This is the rear half of a pool lift's lift-off battery case. It hangs on a vertical steel sheet, 2 mm thick, which has two upright slots 84 mm apart for 5 mm studs. From the studs' resting height, a window in the sheet for a spring catch spans 54.5 to 70.5 mm up, and two 4 mm plugs, 40 mm apart and 14 mm from the sheet, point up into the case at its bottom, 100 mm down. The front half meets this one 28 mm from the sheet, on an outline 120 mm wide and 204 mm high with an arched top. Inside are two lead-acid blocks of 1.1 kg, which can give off gas; their backs lie 25.5 mm from the sheet, with foam that is to be squeezed to 4 mm. One hand must release and lift the battery. It stands in sun and rain, and 2,000 a year are needed.

Lifting and unlatching in one grasp decides the shape. Behind the top, the back slopes inward to leave an 18 mm deep finger hollow, and the catch is riveted to that slope, where the fingers can squeeze it.

The case is moulded in ASA with 3 mm walls and 1 degree of draft. Two bosses take heat-set M4 inserts for the studs. Two upright ribs inside end 4 mm behind the blocks and press the foam against them. The contact holes, 8.2 mm across, are drilled in the bottom wall after moulding, as are the rivet holes; this saves side cores in the tool.

Four deep wells let short screws enter from behind, so that none shows in front. A lip 1.4 mm thick and 2.5 mm high locates the front half and sheds rain. The joint has no gasket, so gas from the blocks can escape.

The model, in FreeCAD:

```python
"""Battery back. y points up from the studs' resting height; z points away from the sheet, from the joint with the front half, so the sheet's face is at z = -28."""

from math import asin, cos, degrees, hypot, radians, tan

import FreeCAD as App
import Part
from FreeCAD import Vector

CASE_W = 120
CASE_R = 6
CASE_WALL = 3
CASE_BACK = 28
DRAFT = 1
PACK_H = 200
ARCH = 4
ARCH_R = 300
PACK_STEP = [(15, -28), (65, -10)]  # (y, z): the finger hollow behind the battery's top
LIP_T = 1.4
LIP_H = 2.5
WELL_X = 44
WELL_IN = 12.5
WELL_Z = 32
DOCK_X = 20
DOCK_Z = -14
DOCK_D = 8
CELL = (99, 79, 56)
CELL_Z = -2.5
CELL_RIB_X = 30
PAD_GAP = 4
STUD_X = 42
INSERT_HOLE, INSERT_L, INSERT_BOSS = 5.6, 6, 11.5
CATCH_ROOT = (25, 42)
CATCH_PITCH = 12
RIVET_HOLE = 4.1

WELLS = [(sx * WELL_X, sy * (PACK_H / 2 - WELL_IN)) for sx in (-1, 1) for sy in (-1, 1)]
STUDS = [(-STUD_X, 0), (STUD_X, 0)]
SOCKETS = [(-DOCK_X, DOCK_Z), (DOCK_X, DOCK_Z)]
SOCKET_Y = -(PACK_H / 2 + DOCK_Z * tan(radians(DRAFT)))

(Y0, Z0), (Y1, Z1) = PACK_STEP
SLOPE_L = hypot(Y1 - Y0, Z1 - Z0)
SLOPE_Y, SLOPE_Z = (Y1 - Y0) / SLOPE_L, (Z1 - Z0) / SLOPE_L
# on the slope of the finger hollow: up the slope, and into the battery
CATCH_UP = Vector(0, SLOPE_Y, SLOPE_Z)
CATCH_IN = Vector(0, -SLOPE_Z, SLOPE_Y)
CATCH_FOOT = [(y - Y0) / SLOPE_Y for y in CATCH_ROOT]
CATCH_RIVETS = [(sum(CATCH_FOOT) / 2 - 2, s * CATCH_PITCH / 2) for s in (-1, 1)]


def post(places, d, z0, z1, draft=0.5):
    """A moulded boss, or the pin that cores one: d across at z0, drafted toward z1."""
    h = abs(z1 - z0)
    return [
        Part.makeCone(d / 2, d / 2 - h * tan(radians(draft)), h, Vector(x, y, z0), Vector(0, 0, z1 - z0))
        for x, y in places
    ]


def case_outline(inset=0, z=0):
    """The battery's top is arched."""
    w = CASE_W / 2 - inset
    r = CASE_R - inset
    # the corners keep their centres at every inset
    x = CASE_W / 2 - CASE_R
    bottom = -PACK_H / 2 + CASE_R
    arch_y = PACK_H / 2 + ARCH - ARCH_R
    half = asin(x / (ARCH_R - CASE_R))
    top = arch_y + (ARCH_R - CASE_R) * cos(half)
    a = degrees(half)
    up = Vector(0, 0, 1)
    return Part.Wire([
        Part.makeCircle(r, Vector(x, top, z), up, 0, 90 - a),
        Part.makeCircle(ARCH_R - inset, Vector(0, arch_y, z), up, 90 - a, 90 + a),
        Part.makeCircle(r, Vector(-x, top, z), up, 90 + a, 180),
        Part.makeLine(Vector(-w, top, z), Vector(-w, bottom, z)),
        Part.makeCircle(r, Vector(-x, bottom, z), up, 180, 270),
        Part.makeLine(Vector(-x, bottom - r, z), Vector(x, bottom - r, z)),
        Part.makeCircle(r, Vector(x, bottom, z), up, 270, 360),
        Part.makeLine(Vector(w, bottom, z), Vector(w, top, z)),
    ])


def back_body(inset=0):
    depth = CASE_BACK - inset
    foot = case_outline(inset + depth * tan(radians(DRAFT)), -depth)
    profile = [
        (-PACK_H, Z0 + inset), (Y0, Z0 + inset), (Y1, Z1 + inset),
        (PACK_H, Z1 + inset), (PACK_H, -PACK_H), (-PACK_H, -PACK_H),
    ]
    points = [Vector(-CASE_W, y, z) for y, z in profile]
    hollow = Part.Face(Part.makePolygon(points + points[:1])).extrude(Vector(2 * CASE_W, 0, 0))
    bends = [
        e for e in hollow.Edges
        if abs(e.CenterOfMass.x) < 1 and Y0 - 5 < e.CenterOfMass.y < Y1 + 5
    ]
    hollow = hollow.makeFillet(30, bends)
    body = Part.makeLoft([case_outline(inset), foot], True, True).cut(hollow)
    # the lower edge of the back; the fillet runs on around the case
    edge = min(body.Edges, key=lambda e: (round(e.CenterOfMass.z, 3), e.CenterOfMass.y))
    return body.makeFillet(4 - inset, [edge])


def rectangle(x, w, h, z):
    points = [
        Vector(x - w / 2, -h / 2, z), Vector(x + w / 2, -h / 2, z),
        Vector(x + w / 2, h / 2, z), Vector(x - w / 2, h / 2, z),
    ]
    return Part.makePolygon(points + points[:1])


# ribs behind the cells, bosses for the studs
rib_h = CASE_BACK + CELL_Z - PAD_GAP
rib_in = 2 * rib_h * tan(radians(0.5))
ribs = [
    Part.makeLoft([
        rectangle(x, 2.2, 1.6 * CELL[1], -CASE_BACK),
        rectangle(x, 2.2 - rib_in, 1.6 * CELL[1] - rib_in, rib_h - CASE_BACK),
    ], True, True)
    for x in (-CELL_RIB_X, CELL_RIB_X)
]
cavity = (
    back_body(CASE_WALL)
    .cut(ribs)
    .cut(post(STUDS, INSERT_BOSS, -CASE_BACK, INSERT_L + 3 - CASE_BACK))
)

# lip
lip = (
    Part.Face(case_outline(CASE_WALL - LIP_T)).extrude(Vector(0, 0, LIP_H))
    .cut(Part.Face(case_outline(CASE_WALL)).extrude(Vector(0, 0, LIP_H)))
)

# screw wells, each rooted in the thickness of the back wall
wells = []
for x, y in WELLS:
    root = (Z1 if y > 0 else Z0) + CASE_WALL / 2
    wells += post([(x, y)], 14.4 - 2 * (root + CASE_BACK) * tan(radians(0.5)), root, WELL_Z)

# The pins that core a back from behind: screw wells, and pilot holes for its mounting.
well_pins = post(WELLS, 10.2, -CASE_BACK, WELL_Z - CASE_WALL)
insert_pins = [
    Part.makeCylinder(INSERT_HOLE / 2, INSERT_L + 1, Vector(x, y, -CASE_BACK)) for x, y in STUDS
]

socket_holes = [
    Part.makeCylinder((DOCK_D + 0.2) / 2, CASE_WALL + 2 + 1, Vector(x, SOCKET_Y - 1, z), Vector(0, 1, 0))
    for x, z in SOCKETS
]
rivet_holes = [
    Part.makeCylinder(
        RIVET_HOLE / 2, CASE_WALL + 1 + 1, Vector(x, Y0, Z0) + CATCH_UP * u - CATCH_IN, CATCH_IN
    )
    for u, x in CATCH_RIVETS
]

result = (
    back_body()
    .cut(cavity)
    .fuse(lip)
    .fuse(wells)
    .cut(post(WELLS, 4.6, WELL_Z, WELL_Z - CASE_WALL))
    .cut(well_pins)
    .cut(insert_pins)
    .cut(socket_holes)
    .cut(rivet_holes)
)
Part.show(result)
```
